This cover shuts the encoder room at the back of a motor that gets hosed down (IP65). Heights are from the flat seat on the motor's end.
- Seat: four M3 threads at ±21.5, ±21.5 mm from the axis. A 1.5 mm rubber gasket lies between and must be squeezed by 20%, no more.
- Inside: a 46 mm round board with its top at 13.4, and above it a plug and a loop of lead up to 21.
- On one side a cable outlet, 33 mm wide and 19 mm high where it bears, bolts to a flat face 27.5 mm from the axis, centred at height 16.5. Its 12.85 mm pilot and the lead's plug pass through the wall. A 13 x 1.5 O-ring seals round the pilot.
- The outlet's two M2.5 screws sit 3.5 mm above its centre and 12 mm to each side, and reach 4.4 mm into the cover.
- Handling knocks only; 40,000 a year.

A deep, thin box with a sealing face on its side suits die casting. In A380 the walls are about 2 mm, and only the outlet's pad is machined. Outside it is 54 mm square and, with its stops, 26 mm high, which clears the board and the lead's loop.

The gasket's squeeze should not depend on the fitter's hand. Stops 1.2 mm high round the four screws land on the seat and leave the 1.5 mm rubber squeezed by 20%. The M3 holes run through corner bosses outside the sealed room, and the heads sit in notches 2.5 mm deep, so nothing stands above the lid.

The pad has a 13 mm window with a 16.5 mm counterbore, 1.2 mm deep, for the O-ring. The wall is too thin for the outlet's threads, so two bosses inside keep the holes blind, with about 1 mm of metal behind them. They hang from the roof and come out with the core.

The model, in CadQuery:

```python
"""Encoder cover.

z = 0 is the cover's rim, 1.2 above the motor's seat, and z runs up to the lid; the stops reach down to the seat. The outlet is on the -x side.
Z_SEAT, Z_OUTLET and LENGTH count from the motor's mounting face, 152 below the seat.
"""

import math
import cadquery as cq

Z_SEAT = 152
LENGTH = 178
STOCK = 0.5
CORE_DRAFT = 1.5
GASKET_GAP = 1.2
RING_GROOVE_DEPTH = 1.2
COVER_W, COVER_CROWN_R, COVER_CORNER_R, COVER_WALL = 54, 300, 4, 2
COVER_SCREW_AT, COVER_NOTCH_R, COVER_NOTCH_H = 21.5, 3.3, 2.5
COVER_STOP_R = 3.4
COVER_BOSS_R = 6
OUTLET_BOSS_AT = 19.8
Z_COVER = Z_SEAT + GASKET_GAP
PAD_AT = 27.5
Z_OUTLET = 168.5
OUTLET_W = 33
OUTLET_SCREW_AT = (3.5, 12)
OUTLET_WINDOW_D, OUTLET_SEAL_D = 13, 16.5  # the window passes the board plug, 12 over its corners; the O-ring lies in a counterbore round it
THREADS = {2.5: (0.45, 2.05), 3: (0.5, 2.5), 4: (0.7, 3.3), 6: (1, 5), 12: (1.5, 10.5)}
OUTLET_TAP = (5.2, 6)


def turned(point, angle):
    c, s = math.cos(math.radians(angle)), math.sin(math.radians(angle))
    return point[0] * c - point[1] * s, point[0] * s + point[1] * c


QUARTERS = (0, 90, 180, 270)
COVER_SCREWS = [turned((COVER_SCREW_AT, COVER_SCREW_AT), a) for a in QUARTERS]
OUTLET_SCREWS = [(OUTLET_SCREW_AT[0], side * OUTLET_SCREW_AT[1]) for side in (-1, 1)]


def facing_down(z):
    """A workplane at that height with its normal toward the seat."""
    return cq.Workplane(cq.Plane(origin=(0, 0, z), xDir=(1, 0, 0), normal=(0, 0, -1)))


def crown_end(width, centre, inset):
    """Where the crowned +x side runs into a corner round with that centre."""
    hub = COVER_CROWN_R - width / 2
    scale = (COVER_CROWN_R - inset) / math.hypot(centre[0] + hub, centre[1])
    return (centre[0] + hub) * scale - hub, centre[1] * scale


def crowned(inset, z):
    """The outside of the cover, drawn in by the inset."""
    hub, reach = COVER_CROWN_R - COVER_W / 2, COVER_CROWN_R - COVER_CORNER_R
    corner = (math.sqrt(2 * reach**2 - hub**2) - hub) / 2
    x, y = crown_end(COVER_W, (corner, corner), inset)
    outline = cq.Workplane("XY", origin=(0, 0, z)).moveTo(x, -y)
    for a in QUARTERS:
        outline = (
            outline.threePointArc(turned((COVER_W / 2 - inset, 0), a), turned((x, y), a))
            .tangentArcPoint(turned((y, x), a), relative=False)
        )
    return outline.close().val()


def cover_mouth(inset, z):
    """The inside of the encoder cover at its rim, drawn in by the inset."""
    width, round_r = COVER_W - 2 * COVER_WALL, 1.5
    side = COVER_SCREW_AT - COVER_BOSS_R
    round_y = side - round_r
    round_x = math.sqrt((COVER_CROWN_R - round_r) ** 2 - round_y**2) - (COVER_CROWN_R - width / 2)
    x, y = crown_end(width, (round_x, round_y), inset)
    side -= inset
    outline = cq.Workplane("XY", origin=(0, 0, z)).moveTo(x, -y)
    for a in QUARTERS:
        outline = (
            outline.threePointArc(turned((width / 2 - inset, 0), a), turned((x, y), a))
            .tangentArcPoint(turned((round_x, side), a), relative=False)
            .lineTo(*turned((COVER_SCREW_AT, side), a))
            .tangentArcPoint(turned((side, COVER_SCREW_AT), a), relative=False)
            .lineTo(*turned((side, round_x), a))
            .tangentArcPoint(turned((y, x), a), relative=False)
        )
    return outline.close().val()


def drafted(outline, height, angle):
    """A block along z whose walls lean in from the outline at z = 0 by that angle."""
    inset = abs(height) * math.tan(math.radians(angle))
    return cq.Workplane(obj=cq.Solid.makeLoft([outline(0, 0), outline(inset, height)], True))


def corner_cuts(radius, z, depth, angle):
    """Four blocks down from z, a quarter turn apart, that open a round of that radius outward to both sides of its corner."""
    pitch = 2 * (COVER_SCREW_AT - radius + 15)
    sketch = cq.Sketch().rarray(pitch, pitch, 2, 2).rect(30, 30).reset().vertices().fillet(radius)
    return facing_down(z).placeSketch(sketch).extrude(depth, taper=angle)


def tapped(d, thread, drill):
    """A blind tapped hole below z = 0."""
    core = THREADS[d][1] / 2
    return (
        cq.Workplane("XZ")
        .polyline([(0, 0), (d / 2, 0), (d / 2, -thread), (core, -thread), (core, -drill), (0, -drill - core * math.tan(math.radians(20)))])
        .close()
        .revolve(360, (0, 0, 0), (0, 1, 0))
    )


def encoder_cover_casting():
    height = LENGTH - Z_COVER

    # bosses that keep the outlet's threads blind
    boss_sketch = (
        cq.Sketch()
        .push([(-OUTLET_BOSS_AT - 9 / 2, y + math.copysign(2.5, y)) for _, y in OUTLET_SCREWS])
        .rect(9, 12)
        .reset()
        .vertices()
        .fillet(2)
    )
    bosses = facing_down(height - COVER_WALL).placeSketch(boss_sketch).extrude(7.2, taper=3)
    room = drafted(cover_mouth, height - COVER_WALL, CORE_DRAFT).cut(bosses)
    room = room.faces(">Z").edges().fillet(0.8)

    outlet_pad = (
        cq.Workplane("XY")
        .center(-PAD_AT - STOCK - 0.2 + 5 / 2, 0)
        .rect(5, OUTLET_W + 1.5)
        .extrude(height, taper=1)
    )
    stops = drafted(crowned, -GASKET_GAP, 4).intersect(corner_cuts(COVER_STOP_R, 0, GASKET_GAP, 4))
    screw_holes = (
        cq.Workplane("XY", origin=(0, 0, -GASKET_GAP))
        .pushPoints(COVER_SCREWS)
        .circle(4.6 / 2)
        .extrude(GASKET_GAP + height - COVER_NOTCH_H, taper=CORE_DRAFT)
    )
    return (
        drafted(crowned, height, 1)
        .faces(">Z")
        .edges()
        .fillet(0.8)
        .union(outlet_pad)
        .cut(room)
        .union(stops)
        .cut(corner_cuts(COVER_NOTCH_R, height, COVER_NOTCH_H, 4))
        .cut(screw_holes)
    )


# z toward the outlet's side
pad = cq.Plane(origin=(-PAD_AT, 0, Z_OUTLET - Z_COVER), xDir=(0, 0, 1), normal=(-1, 0, 0))
tap = tapped(2.5, *OUTLET_TAP).val()
cover = (
    encoder_cover_casting()
    .cut(cq.Workplane(pad).circle(COVER_W / 2).extrude(2))
    .cut(cq.Workplane(pad).circle(OUTLET_WINDOW_D / 2).extrude(-6))
    .cut(cq.Workplane(pad).circle(OUTLET_SEAL_D / 2).extrude(-RING_GROOVE_DEPTH))
    .cut(cq.Workplane(pad).pushPoints(OUTLET_SCREWS).eachpoint(lambda loc: tap.moved(loc), True))
)

result = cover
```
